At each end of its swing, a robot's lower arm meets a steel cup on the frame. This part softens that touch and covers the cast post on the arm that takes the blow.

- Post: 26 × 42 mm at its foot, 28 high, 2° draft, corners of radius 4. Two M6 threads in its top, 26 mm apart along the long side.
- The cup's face is 30 mm across and strikes a long side, centred 16 mm above the foot. It is tilted 10° along that side, so one edge lands first.
- Force: 26 kN at the drive's peak torque; 48 kN once in a runaway, after which the part is replaced.
- The next such post stands 84 mm away, centre to centre.
- Oil mist and dust, indoors.
- Replaceable with a hex key.
- 2,000 a year.

Rubber can't carry the blow: 26 kN on the cup's 707 mm² is 37 MPa, and more at the edge that lands first. So this is a cap that cushions first contact, with the post behind it to take the force. The rubber stays between the two and is squeezed just as hard, so it may split at 26 kN, not only in a runaway: look at it after every stop at peak torque, and replace it if it's cut. NBR stands the oil, and transfer moulding forms the hollow in one shot.

The cap is 42 × 50 × 34 mm. That puts 8 mm of rubber on the two long sides, where the cup strikes, and only 4 on the short sides, which nothing touches. The roof is 6 mm. The outside has 0.6° of draft and a 3 mm rounded top edge.

Two 8 mm holes line up with the post's threads. Each has room for a 2 mm steel sleeve that takes the screw's load, so the rubber isn't crushed. Recesses 12 mm wide and 4 deep sink M6 button heads below the top.

CAD program (OpenSCAD, mm):

```openscad
// Shoulder damper.

$fn = 96;

eps = 0.01;

FOAM_GAP = 2;
// The spacer carries a screw's load past foam or rubber
SPACER_D = 8;
SPACER_WIDTH = FOAM_GAP;
SHOULDER_DAMPER = [42, 50, 34];
DAMPER_SPAN = 26;
DAMPER_ROOF = 6;

BLOCK_CORNER = 6;
BLOCK_DRAFT = 0.6;
BLOCK_FILLET = 3;
POST_CORNER = 4;
POST_DRAFT = 2;
COUNTERBORE_R = 6;

module damper_screws() {
    for (v = [-1, 1])
        translate([0, v * DAMPER_SPAN / 2, 0]) children();
}

// Hulls a round corner piece, set at the four corner centres of a w x h oblong.
module oblong(w, h, r) {
    hull()
        for (x = [-1, 1], y = [-1, 1])
            translate([x * (w / 2 - r), y * (h / 2 - r), 0]) children();
}

// A drafted corner with its top edge rounded.
module block_corner(r, height, draft, fillet_r) {
    steps = 24;
    level = height - fillet_r;
    centre = r - level * tan(draft) - fillet_r / cos(draft);
    arc = [for (i = [0 : steps])
        let (a = draft + (90 - draft) * i / steps)
        [centre + fillet_r * cos(a), level + fillet_r * sin(a)]];
    rotate_extrude()
        polygon(concat([[0, 0], [r, 0]], arc, [[0, height]]));
}

module damper_post(size) {
    height = size[2] - DAMPER_ROOF;
    oblong(size[0] - 16, size[1] - 8, POST_CORNER)
        translate([0, 0, -eps])
            cylinder(h = height + eps,
                     r1 = POST_CORNER + eps * tan(POST_DRAFT),
                     r2 = POST_CORNER - height * tan(POST_DRAFT));
}

module screw_hole(size) {
    depth = DAMPER_ROOF - SPACER_WIDTH;
    translate([0, 0, size[2] - DAMPER_ROOF - 1])
        cylinder(h = DAMPER_ROOF + 2, d = SPACER_D);
    translate([0, 0, size[2] - depth])
        cylinder(h = depth + 1, r = COUNTERBORE_R);
}

module shoulder_damper(size) {
    difference() {
        oblong(size[0], size[1], BLOCK_CORNER)
            block_corner(BLOCK_CORNER, size[2], BLOCK_DRAFT, BLOCK_FILLET);
        damper_screws() screw_hole(size);
        damper_post(size);
    }
}

shoulder_damper(SHOULDER_DAMPER);
```
